We need the plain side of a lifting roller table, the one without the drive. The table raises a pallet by 385 mm and then holds it while it is loaded up to 1,000 kg.

Measure from the table's middle and from the floor, with the table up. Two cross beams, 410 to 490 high, face each other at x = ±815. A tube 100 wide, 40 high and 4 thick runs between them along the inside of this part, 408 to 448 high, and will be welded to it. Sixteen rollers, 50 across, have their axes at 475 and a pitch of 101.6; each axle ends in an M8 thread. Half the pallet's weight, 5 kN, comes in over 1,120 mm of the length. Nothing may touch the floor when the table is down. Two tables per cell, so 80 a year.

The side ties sixteen axles to the beams and shares the bending with the tube. With the load in the middle the moment is 5,000 x (1.63 / 4 - 1.12 / 8) = 1,340 N m. A 4 mm plate 105 high would see 182 MPa alone. Welded to the tube it sees about 100 MPa at its top edge. In S355 that leaves a factor of 3.5, which I want because pallets run in with a bump.

It is a flat laser-cut plate, 1,630 long, so it fits exactly between the beams, and it is powder coated after welding. It reaches from 410 to 515. The lower edge stops 25 above the floor when the table is down. The upper edge stands 15 over the roller tops and keeps a pallet from wandering off sideways.

The roller holes, 9 mm, lie symmetrically about the middle, so one plate serves both tables.

The model, in OpenSCAD:

```openscad
// Lift side, drawn lying flat: x counts from the table's middle, y is the height over the floor with the table up, and z = 0 is the face toward the rollers.

$fn = 96;

M8_CLEARANCE = 9;
CHAIN_PITCH = 12.7;
UPPER_LEVEL = 500;
LIFT_COLUMN_X = 845;
LIFT_BOTTOM = 400;
LIFT_TOP = UPPER_LEVEL + 15;
LIFT_T = 4;
LIFT_ROLLER_D = 50;
LIFT_ROLLERS = [for (k = [-8:7]) 8 * CHAIN_PITCH * (k + 0.5)];
LIFT_AXIS = UPPER_LEVEL - LIFT_ROLLER_D / 2;
LIFT_BEAM_H = 60;
LIFT_LENGTH = 2 * LIFT_COLUMN_X - LIFT_BEAM_H;
CORNER_R = 3;


module oblong(x0, x1, y0, y1, r) {
    offset(r = r)
        translate([x0 + r, y0 + r])
            square([x1 - x0 - 2 * r, y1 - y0 - 2 * r]);
}


module lift_roller_holes() {
    for (x = LIFT_ROLLERS)
        translate([x, LIFT_AXIS])
            circle(d = M8_CLEARANCE);
}


module lift_side() {
    linear_extrude(height = LIFT_T)
        difference() {
            oblong(-LIFT_LENGTH / 2, LIFT_LENGTH / 2, LIFT_BOTTOM + 10, LIFT_TOP, CORNER_R);
            lift_roller_holes();
        }
}


lift_side();
```
